A small grinding mill stands on a welded base. This part is one of the base's two long side members, which lie on the floor 560 mm apart between centres.

Measured from the front end:
- Cross members, 100 mm wide and 50 mm high, butt square against the inner side, centred at 50, 895 and 1,395 mm.
- Leg feet, 100 mm long, stand on top, centred at 55, 895 and 1,200 mm. Across the rail they reach from 14 mm inside its centre line to 42 mm outside it.
- An 8 mm gusset plate braces each of the first two feet. The two are welded to the top from 105 to 190 mm and from 760 to 845 mm, centred 8 mm outside the centre line.
- Each foot brings up to about 0.9 kN.

The feet and cross members are of weldable steel and stay on for good. The floor is wet and gritty. 400 are needed a year.

The rail has to give the feet a flat top, the cross members an upright side, and the floor a steady footing. A 100 x 50 x 5 mm channel in S235, laid with its web up, does all three. The feet stand on the web, the cross members butt against a flange of their own height, and both flanges rest on the floor.

The outermost foot edge is 42 mm from the centre line and the rail's edge is at 50 mm. That leaves an 8 mm ledge for the weld, and it puts the foot's outer edge almost over the flange, so the web hardly bends. The gussets stand nearer the web's middle, but even a foot's whole 0.9 kN on one, 21 N m over its 85 mm length, would stress the web to only about 60 MPa, against a yield of 235 MPa.

At 1,445 mm the rail ends flush with the first and last cross members. Both ends are sawn square, and there are no holes. It is painted after welding, against the wet floor.

CAD program (CadQuery, mm):

```python
"""Rail, drawn on end: z runs from its front end, the web's top face is on y = 0 and +y points down to the floor."""

from math import radians, tan
import cadquery as cq

CHANNEL = 100, 50, 5  # rolled channel without its root radii
BASE_L = 1445
length = BASE_L
start = 0
end = 0
size = CHANNEL

w, h, t = size
result = (
    cq.Workplane("YZ")
    .polyline([(0, 0), (h, h * tan(radians(start))), (h, length + h * tan(radians(end))), (0, length)])
    .close()
    .extrude(w / 2, both=True)
    .cut(cq.Workplane("XY").box(w - 2 * t, h, length + h, centered=(True, False, False)).translate((0, t, 0)))
)
```
